- Holds a 1.2 kg two-slot PCIe card in a server's rear wall and lets 30 l/s of cooling air out.
- Datum: x 0 at its outer face, y up from the tongue tips, z forward from the board's component face.
- Chassis slots: two tongues, 10.19 wide and 7.27 high, from z 1.27 and z 21.59.
- Chassis ledge at y 120.02, 11.43 deep outward. Screws 5.08 out, at z -2.84 and 17.48, in 4.42 openings; pegs, in notches 3.05 wide from 7.24 out, at z 3.14 and 23.46.
- The card's cover behind it: front face at z 34.7, end at x 1.2, with a panel that may be sunk up to 1.8 from the datum. M2.5 threads at y 32.5 and 114.5, z 6.2 and 29.8.
- Screw heads are 4.5 across and 0.8 high and may not stand proud.
- Server room air, indoors. 100,000 a year.

A thin plate with a right-angle flange and many cut-outs, at this volume, is work for a progressive die. I take 0.86 mm DC01 steel, plated black.

The air sets the middle. A window of 25 × 85 mm leaves strips of 4.2 and 6.3 mm beside it. At its corners the metal stays as rounded lands of 3.3 mm radius, each with a 2.9 mm hole, so the screws' centres lie inside the window's outline and cost little air. About 2,050 mm² stays open.

The heads must not stand proud, so a field of 28.6 × 87 mm round the window is pressed in by 0.9 mm. Its sides slope at 45°, which is gentle on the sheet. Its back then bears on the panel at x 1.76.

The flange bends with a 0.5 mm inside radius. One chassis screw gets a round hole and the other an open slot at the edge. The long edge ends flush with the cover at z 34.7, so the face is 35.5 mm wide, less than the standard's 38.74 mm. Long edges are broken by 0.2 mm for the hand.

CAD program (FreeCAD, mm):

```python
"""Bracket. Seen from the brief's datum, X here runs across, against z; Y is up; Z runs inward, along x. The origin is the same."""

from math import radians, sin, tan

import FreeCAD as App
import Part
from FreeCAD import Vector

FACE_Z = 34.7
BRACKET_T, BRACKET_H, BEND_R, SLOT_PITCH = 0.86, 120.02, 0.5, 20.32
EDGE_BREAK = 0.2  # brushed onto its cut edges
BRACKET_U0, BRACKET_U1 = -FACE_Z, 0.8
TONGUE_U, TONGUE_W, TONGUE_H, TIP_L, TIP_ANGLE = -1.27, 10.19, 7.27, 5.07, 5
FLANGE_L, FLANGE_U0, FLANGE_U1 = 11.43, -33.36, 6.01
FIXING_U, FIXING_OUT, FIXING_D = 2.84, 5.08, 4.42  # the chassis screws
PEG_U, PEG_W, PEG_OUT = -3.14, 3.05, 7.24  # notches for the chassis pegs
WINDOW_U, WINDOW_Y, WINDOW_W, WINDOW_H = -18, 73.5, 25, 85
END_PITCH_U, END_PITCH_Y, LOBE_R = 23.6, 82, 3.3  # the four screws at the window's corners
FIELD_R, FIELD_DEPTH = 2.5, 0.9  # the sunk field that keeps their heads flush
FIELD_W, FIELD_H = END_PITCH_U + 2 * FIELD_R, END_PITCH_Y + 2 * FIELD_R
PANEL_X = BRACKET_T + FIELD_DEPTH
END_SCREWS = [(WINDOW_U + i * END_PITCH_U / 2, WINDOW_Y + j * END_PITCH_Y / 2) for i in (-1, 1) for j in (-1, 1)]
CLEAR_D = 2.9


def rounded(corners):
    """A face from its corners (x, y, radius)."""
    points = [Vector(x, y, 0) for x, y, _ in corners]
    bends = []
    for i, (_, _, r) in enumerate(corners):
        corner = points[i]
        if not r:
            bends.append([corner])
            continue
        back = (points[i - 1] - corner).normalize()
        ahead = (points[(i + 1) % len(points)] - corner).normalize()
        half = back.getAngle(ahead) / 2
        middle = corner + (back + ahead).normalize() * (r / sin(half) - r)
        bends.append([corner + back * (r / tan(half)), middle, corner + ahead * (r / tan(half))])
    edges = []
    for bend, following in zip(bends, bends[1:] + bends[:1]):
        if len(bend) == 3:
            edges.append(Part.Arc(*bend).toShape())
        edges.append(Part.LineSegment(bend[-1], following[0]).toShape())
    return Part.Face(Part.Wire(edges))


def along(axis, edges):
    """The straight edges that run along an axis."""
    return [e for e in edges if isinstance(e.Curve, Part.Line) and abs(e.Curve.Direction.dot(axis)) > 0.9999]


def window(lobe_r):
    """The air window's corners in the bracket's plane, with a lobe round each screw."""
    u, y = END_PITCH_U / 2 - lobe_r, END_PITCH_Y / 2 - lobe_r
    quarter = [(WINDOW_W / 2, y, 0.6), (u, y, lobe_r), (u, WINDOW_H / 2, 0.6)]
    return [(WINDOW_U + i * a, WINDOW_Y + j * b, r) for i, j in ((1, 1), (-1, 1), (-1, -1), (1, -1)) for a, b, r in quarter[::i * j]]


def bracket_edges():
    """The corners of the bracket's face (across, up) and of its flange (across, out), each from the cover's side to the board's."""
    a, c = TONGUE_U - SLOT_PITCH - TONGUE_W, TONGUE_U - TONGUE_W
    b, d, vee = a + TONGUE_W, TONGUE_U, (SLOT_PITCH - TONGUE_W) / 2
    face = [(FLANGE_U0, BRACKET_H - 2, 0.5), (BRACKET_U0, BRACKET_H - 2 + BRACKET_U0 - FLANGE_U0, 1),
            (BRACKET_U0, TONGUE_H + a - BRACKET_U0, 1), (a, TONGUE_H, 1), (a, 0, 1.9), (b, 0, 1.9), (b, TONGUE_H, 1), (b + vee, TONGUE_H + vee, 1.5),
            (c, TONGUE_H, 1), (c, 0, 1.9), (d, 0, 1.9), (d, TONGUE_H, 1), (BRACKET_U1, TONGUE_H + BRACKET_U1 - d, 1)]
    peg = lambda u: [(u - PEG_W / 2 - 0.5, FLANGE_L, 0.5), (u - PEG_W / 2, PEG_OUT, 0.8), (u + PEG_W / 2, PEG_OUT, 0.8), (u + PEG_W / 2 + 0.5, FLANGE_L, 0.5)]
    claw = FIXING_OUT + FIXING_D / 2
    flange = [(FLANGE_U0, FLANGE_L, 1.3), *peg(PEG_U - SLOT_PITCH), *peg(PEG_U), (FLANGE_U1, FLANGE_L, 1.3), (FLANGE_U1, claw, 0.8), (BRACKET_U1, claw, FIXING_D / 2)]
    return face, flange


face, flange = bracket_edges()
t, kick, top = BRACKET_T, TIP_L * tan(radians(TIP_ANGLE)), BRACKET_H + BRACKET_T
side = [(0, -kick, 0), (TIP_L, 0, t), (BRACKET_H, 0, BEND_R), (BRACKET_H, -FLANGE_L, 0), (top, -FLANGE_L, 0), (top, t, BEND_R + t), (TIP_L, t, 2 * t), (0, t - kick, 0)]

# the bent sheet, trimmed to its outline from the front and from above
front = rounded([*face, (BRACKET_U1, BRACKET_H - 1, 0), (FLANGE_U1, BRACKET_H - 1, 0), (FLANGE_U1, top, 0), (FLANGE_U0, top, 0)])
front.Placement = App.Placement(Vector(0, 0, -FLANGE_L), App.Rotation())
front = front.extrude(Vector(0, 0, 2 * FLANGE_L))

above = rounded([(BRACKET_U0, 2 * t, 0), (BRACKET_U0, -1, 0), (FLANGE_U0, -1, 0), *[(u, -out, r) for u, out, r in flange], (BRACKET_U1, 2 * t, 0)])
above.Placement = App.Placement(Vector(0, top, 0), App.Rotation(Vector(1, 0, 0), 90))
above = above.extrude(Vector(0, -top, 0))

sheet = rounded(side)
sheet.Placement = App.Placement(Vector(-2 * SLOT_PITCH, 0, 0), App.Rotation(Vector(1, 1, 1), 120))
sheet = sheet.extrude(Vector(4 * SLOT_PITCH, 0, 0))

fixing = Part.makeCylinder(FIXING_D / 2, 3 * t, Vector(FIXING_U - SLOT_PITCH, BRACKET_H - t, -FIXING_OUT), Vector(0, 1, 0))
bracket = sheet.common(front).common(above).cut(fixing)

# the field, pressed through the sheet with 45 degree flanks
field_w, field_h = FIELD_W + 2 * FIELD_DEPTH, FIELD_H + 2 * FIELD_DEPTH
field = Part.makeBox(field_w, field_h, PANEL_X, Vector(WINDOW_U - field_w / 2, WINDOW_Y - field_h / 2, 0))
field = field.makeFillet(FIELD_R + FIELD_DEPTH, along(Vector(0, 0, 1), field.Edges))
field = field.makeChamfer(FIELD_DEPTH, max(field.Faces, key=lambda f: f.CenterOfMass.z).Edges)
bracket = bracket.fuse(field).cut(field.translated(Vector(0, 0, -t)))

# the air window and its screw holes
openings = [rounded(window(LOBE_R)).extrude(Vector(0, 0, PANEL_X))]
openings += [Part.makeCylinder(CLEAR_D / 2, PANEL_X, Vector(u, y, 0)) for u, y in END_SCREWS]
bracket = bracket.cut(openings).removeSplitter()

# the broken edges: the upright ones of both skins, and all round the window on the field's floor
skins = sorted(bracket.Faces, key=lambda f: f.Area)[-2:]
floor = min(bracket.Faces, key=lambda f: f.CenterOfMass.distanceToPoint(Vector(WINDOW_U, WINDOW_Y, FIELD_DEPTH)))
rim = sorted(floor.Wires, key=lambda w: w.Length)[-2]  # the longest is the floor's own outline
upright = [e for skin in skins for e in along(Vector(0, 1, 0), skin.OuterWire.Edges)]
result = bracket.makeChamfer(EDGE_BREAK, upright + rim.Edges)
Part.show(result)
```
